Jacks and links of a heavy hydraulic press are joined by forks and ball eyes. One kind of pin serves all of them.

- Fork: two lugs bored 40 mm, outer faces 88.9 mm apart, with a gap of 41 mm between them. The entry side has a small 90° countersink.
- Between the lugs sits a ball, 40 mm wide and bored 40 mm.
- Greatest load: 300 kN across the pin, from a jack at its relief pressure.
- In two places the pin turns by 7° each way in a greased bronze bush.
- It goes in and comes out from one side, without a press, and must not work out.
- 60 a year.

With 300 kN at the ball, bending governs. The lever from lug to ball gives 300 kN × 11.2 mm = 3.4 kN m, or about 540 MPa in a 40 mm pin; shear is only 120 MPa. Quenched and tempered C45 yields near 370 MPa, so its surface would give. 42CrMo4, at about 650, holds.

The pin is turned from bar, induction-hardened for the places where it swings in bronze, and ground to 39.94 mm, so that it slides into the 40 mm bores by hand. Under the head, the first 2.5 mm are 1 mm smaller in diameter, which lets the grinding wheel run out.

A head of 50 mm stops it on one side, and a standard 40 mm circlip in a 37.5 mm groove on the other. The grip between them is 89.7 mm, leaving 0.8 mm of end play over the fork. Neither stop carries the working load.

The part in FreeCAD (millimetres):

```python
"""Fork pin. Its head bears at z = 0; the groove takes a circlip DIN 471."""

import FreeCAD as App
import Part
from FreeCAD import Vector

INCH = 25.4
PIN_D = 40
PIN_PLAY = 0.06
FORK = (4 * INCH, 3.5 * INCH)
PIN_GRIP = FORK[1] + 0.8
CIRCLIP = (37.5, 1.75, 48)  # DIN 471: groove, thickness, outside


def turned(*corners):
    """Corners (radius, z), revolved about Z."""
    points = [Vector(r, 0, z) for r, z in corners]
    face = Part.Face(Part.makePolygon(points + points[:1]))
    return face.revolve(Vector(0, 0, 0), Vector(0, 0, 1), 360)


radius, head, groove, end = (PIN_D - PIN_PLAY) / 2, PIN_D / 2 + 5, CIRCLIP[0] / 2, PIN_GRIP + CIRCLIP[1] + 0.1
result = turned((0, -6), (head - 1, -6), (head, -5), (head, 0), (radius - 0.5, 0), (radius - 0.5, 2.5), (radius, 2.5), (radius, PIN_GRIP),
                (groove, PIN_GRIP), (groove, end), (radius, end), (radius, PIN_GRIP + 6), (radius - 1, PIN_GRIP + 7), (0, PIN_GRIP + 7))

Part.show(result)
```
